Each battery pack needs its own serial number, as a bar code with a line of text. The printed field is 50 x 7 mm, and the scanner wants at least 2 mm of blank at each end of the code.

It goes on the pack's plastic cover, a flat face 20.7 mm wide that lies 1.4 mm below the surrounding edge. It is put on last, after the electrical test, and must stay readable for years in 35 °C air. We need 50,000 a year.

The code needs 50 mm plus its blank ends, so I make the label 56 x 10 mm. That leaves 3 mm at each end and 1.5 mm above and below for print that is slightly off.

White polyester film gives the scanner its contrast and does not shrink or yellow as quickly as paper in warm air. At 0.15 mm it stays well below the surrounding edge, so nothing rubs on it. Corners of 1.2 mm radius keep it from peeling. It is die-cut from self-adhesive sheet.

CAD program (CadQuery, mm):

```python
"""Serial label."""

import cadquery as cq

FILM = 0.15
LABEL_R = 1.2
SERIAL_L = 56
SERIAL_W = 10
length = SERIAL_L
width = SERIAL_W
thickness = FILM

result = (
    cq.Workplane("XY")
    .rect(length, width)
    .extrude(thickness)
    .edges("|Z")
    .fillet(LABEL_R)
)
```
